A technician pushes a drive tray home and levers it out again with this handle, against 65 N and with at most 20 N of hand force. It turns through 90 degrees on a vertical 3 mm pin, between steel ears whose facing sides are 17.7 mm apart, and rests on a plastic sill whose top is 3.6 mm above the lower ear. From that pin, the bay's left wall is 6.5 mm to the left; its front edge is 6.5 mm in front, and a slot in it runs from level with the pin to 10 mm behind. The tray must move 5.5 mm each way. Closed, the handle may stand 21.5 mm in front of the pin and reach 80 mm to the right. It carries a latch, 9.2 mm high, that turns 57 mm right of the pin and is pushed by a 4 mm coil spring, and it needs room round the pin for a torsion spring of 7 mm diameter. Opened, it meets a stop 9 mm from the pin and must bear 30 N sideways at the grip. UL 94 V-0; 200,000 a year.

Tough flame-retardant polycarbonate lets lever, cam and latch post be one moulding. All hollows open downward, so the mould needs no slides.

The lug's front face lies level with the pin, and its tip 10.5 mm out. Forty degrees open, it meets the slot's edge and draws the tray in by 6.5 x tan 40° = 5.5 mm. With the grip 62.5 mm away the hand gives 85 x 8.5 / 62.5 = 11.5 N, or about 14 N with friction of 0.2. A heel in front of the pin pushes on the bay's edge for the way out.

Lug and heel meet the hub in radii of 2 and 0.8 mm, since polycarbonate cracks at notches. The lug, 3.5 mm deep, sees about 50 MPa under the sideways push; that must be tested.

The latch sits on a hollow post, heat-staked below it, and its spring in a ribbed nest. A sleeve under the hub centres the torsion spring.

The part in CadQuery (millimetres):

```python
"""Handle, closed. The pin stands at PIVOT, not at the origin; x runs right, y back and z up, and the lower ear's upper side is at z = 3.3."""

from math import sqrt

import cadquery as cq

WALL_T = 1
DRAFT = 0.6
X0 = -53
FRONT = -32.5
SCOOP_X = 12
SCOOP_R = 68
PIVOT = (-47.5, -24)
EAR_Z = (2.3, 23.3)
EAR_DROP = 1.3
EAR_TOP = EAR_Z[1] - EAR_DROP
PIN_D = 3
GRIP_Z, PLATE, SKIN, CORE_DRAFT = (7.1, 22), 2, 1.6, 3
HUB_R = 3.6
HUB_TOP = EAR_TOP - WALL_T - 0.25
GRIP_BACK, BOW_Y, TIP_X = PIVOT[1] + HUB_R, -42.2, 28
HEEL = [(-46.5, -27.45), (-46.5, -34.3), (-44.8, -34.3), (-39, FRONT)]
HEEL_FILLET, LUG_FILLET, HUB_STEP_Y = 0.8, 2, -28.9  # heel and lug blend into the hub, whose low top runs on past the heel's blend
END_ARC = [(TIP_X, -39.3), (18.2, -31.3), (15.4, GRIP_BACK)]
EYE_X, EYE = -3.5, (11, 9)  # the half ellipse in the top plate
LUG_X, LUG_Z = -58, (11.5, 18.8)  # the lug draws the tray in by 5.5 over the last 40 degrees, and ends 4 deep in the bay's slot
LUG = [PIVOT, (PIVOT[0], GRIP_BACK - 0.1), (LUG_X, GRIP_BACK - 0.1, 1.5), (LUG_X, PIVOT[1], 0.5), (X0, PIVOT[1], LUG_FILLET), (-50, -26.2)]
CELLS = [[(-42.2, -22.2), (-43.5, -30.7), (-32, -30.7), (-32, -22.2)], [(-31, -22.2), (-31, -30.7), (-22.5, -30.7), (-16.5, -34), (-16.5, -22.2)],
         [(-15.5, -25.7), (-15.5, -34.4), (-2.6, -38.8), (-2.6, -32), (-10.5, -30.8)]]
SKIRT = [(-15.5, GRIP_BACK + 3), (-15.5, -24), (-10, -29.6), (-1.5, -31)]  # the wall round the eye
SLEEVE_R = 2.7
TWIST_ROOM = (-41.5, -29.5)
LATCH_AT = (9.5, -24)
LATCH_Z = (10.5, 19.7)
POST_D = 4.7
POST_BORE = 2.3
POST_DRAFT = 0.1
POST_HEAD = 6.2
POST_HEAD_H = 0.8
POST_FILLET = 0.5  # at the post's root, above the latch
TAIL_X = (8.2, 10.8)
TAIL_Y = -38.7
COIL_Y = -33.3
COIL_Z = 14
COIL_D = 4
COIL_SEAT = -0.8
NEST_W, NEST_RIB, NEST_X, NEST_Z = 4.5, 1.3, 6.05, 12.2


def rounded(points):
    """A polygon; a point's third number rounds that corner."""
    corners = [p[:2] for p in points]
    shape = cq.Sketch().polygon([*corners, corners[0]])
    for x, y, *radius in points:
        if radius:
            shape.vertices(cq.selectors.NearestToPointSelector((x, y, 0))).fillet(radius[0]).reset()
    return cq.Workplane("XY").placeSketch(shape)


def box(u, v):
    """A rectangle from u[0] to u[1] and from v[0] to v[1]."""
    return rounded([(u[0], v[0]), (u[1], v[0]), (u[1], v[1]), (u[0], v[1])])


def drafted(outline, start, end, taper=DRAFT):
    """An anticlockwise outline extruded along Z from start to end, narrowing as it goes."""
    body = outline.extrude(abs(end - start), taper=taper)
    if end < start:
        body = body.mirror("XY")
    return body.translate((0, 0, start))


def bow(x, inset=0):
    """The point at x on the grip's bow, or on a line inset from it."""
    return x, BOW_Y + SCOOP_R - sqrt((SCOOP_R - inset) ** 2 - (x - SCOOP_X) ** 2)


def handle_rooms():
    """The hollows that open downward: three cells behind the front wall, the latch's room, and the handle spring's room under hub and lug."""
    room = (
        cq.Workplane("XY")
        .moveTo(*bow(SKIRT[-1][0], SKIN))
        .threePointArc(bow(SCOOP_X, SKIN), bow(TIP_X + 3, SKIN))
        .lineTo(TIP_X + 3, SKIRT[0][1])
    )
    for point in SKIRT:
        room = room.lineTo(*point)
    room = room.close()
    depth = GRIP_Z[0], GRIP_Z[1] - PLATE
    cells = [drafted(rounded([(*corner, 1) for corner in cell]), *depth) for cell in CELLS]
    sleeve = cq.Solid.makeCone(SLEEVE_R, SLEEVE_R + 0.05, LUG_Z[0] - GRIP_Z[0], cq.Vector(*PIVOT, GRIP_Z[0]))
    under_lug = drafted(
        box((LUG_X - 1, TWIST_ROOM[0]), (TWIST_ROOM[1], GRIP_BACK + 1)), GRIP_Z[0], LUG_Z[0], CORE_DRAFT
    ).cut(cq.Workplane(obj=sleeve))
    return [*cells, drafted(room, *depth, CORE_DRAFT), under_lug]


def handle_bore(end):
    """One half of the pivot's bore, drafted from that end to the middle."""
    mouth = cq.Workplane("XY").moveTo(*PIVOT).circle(PIN_D / 2 + 0.15)
    return drafted(mouth, end, sum(GRIP_Z) / 2)


staked = True

(px, py), (bottom, top), ceiling = PIVOT, GRIP_Z, GRIP_Z[1] - PLATE
start = (SCOOP_X - sqrt(SCOOP_R ** 2 - (BOW_Y + SCOOP_R - FRONT) ** 2), FRONT)
outline = (
    cq.Workplane("XY")
    .moveTo(px, GRIP_BACK)
    .radiusArc((px - HUB_R, py), -HUB_R)
    .radiusArc(HEEL[0], -HUB_R)
    .lineTo(*HEEL[1])
    .lineTo(*HEEL[2])
    .lineTo(*HEEL[3])
    .lineTo(*start)
    .threePointArc(bow(SCOOP_X), bow(TIP_X))
    .lineTo(*END_ARC[0])
    .threePointArc(END_ARC[1], END_ARC[2])
    .close()
)
plan = (
    cq.Sketch()
    .face(outline.val())
    .vertices(cq.selectors.NearestToPointSelector((*HEEL[0], 0)))
    .fillet(HEEL_FILLET)
    .reset()
)
inner, outer = NEST_W / 2, NEST_W / 2 + NEST_RIB
nest = rounded([
    (COIL_SEAT - 1.5, COIL_Y - outer), (NEST_X, COIL_Y - outer), (NEST_X, COIL_Y - inner), (COIL_SEAT, COIL_Y - inner),
    (COIL_SEAT, COIL_Y + inner), (NEST_X, COIL_Y + inner), (NEST_X, COIL_Y + outer), (COIL_SEAT - 1.5, COIL_Y + outer),
])

handle = drafted(cq.Workplane("XY").placeSketch(plan), bottom, top)
for hollow in handle_rooms():
    handle = handle.cut(hollow)
handle = handle.union(drafted(rounded(LUG), *LUG_Z))

# the hub is low, to pass under the upper ear
ear = HUB_R + 0.3
handle = handle.cut(
    drafted(rounded([(LUG_X, HUB_STEP_Y), (px + ear, HUB_STEP_Y, ear), (px + ear, GRIP_BACK + 1), (LUG_X, GRIP_BACK + 1)]), top, HUB_TOP)
)

# the eye shows the latch
handle = handle.cut(cq.Workplane("XY", origin=(EYE_X, GRIP_BACK, ceiling)).ellipse(*EYE).extrude(PLATE))

# the latch spring's nest, whose end stops the pressed latch, and the rib on which the latch rests
handle = (
    handle
    .union(drafted(nest, ceiling, NEST_Z))
    .union(drafted(box((COIL_SEAT - 0.5, NEST_X), (COIL_Y - 0.6, COIL_Y + 0.6)), ceiling, COIL_Z + COIL_D / 2 + 0.2))
    .union(drafted(box((TAIL_X[1] - 0.08, TAIL_X[1] + NEST_RIB), (BOW_Y + 1, TAIL_Y + 2)), ceiling, NEST_Z))
)

# the latch's post, with its head, or as long as that takes
shoulder, neck = LATCH_Z[0] - 0.2, POST_D / 2 - POST_DRAFT
radius, height = (POST_HEAD / 2, POST_HEAD_H) if staked else (neck, POST_HEAD_H * (POST_HEAD ** 2 - POST_BORE ** 2) / (4 * neck ** 2 - POST_BORE ** 2))
foot = cq.Vector(*LATCH_AT, shoulder)
post = cq.Solid.makeCone(neck, POST_D / 2, ceiling - shoulder, foot)
post_bore = cq.Solid.makeCone(POST_BORE / 2, POST_BORE / 2 - POST_DRAFT, ceiling - shoulder, foot)
handle = handle.union(cq.Workplane(obj=post)).cut(cq.Workplane(obj=post_bore))
handle = (
    handle
    .edges("%CIRCLE")
    .filter(lambda e: abs(e.radius() - POST_D / 2) < 1e-4 and abs(e.Center().z - ceiling) < 1e-4)
    .fillet(POST_FILLET)
)
handle = handle.union(
    cq.Workplane("XY", origin=(*LATCH_AT, shoulder - height)).circle(radius).circle(POST_BORE / 2).extrude(height)
)
for end in GRIP_Z:
    handle = handle.cut(handle_bore(end))

result = handle
```
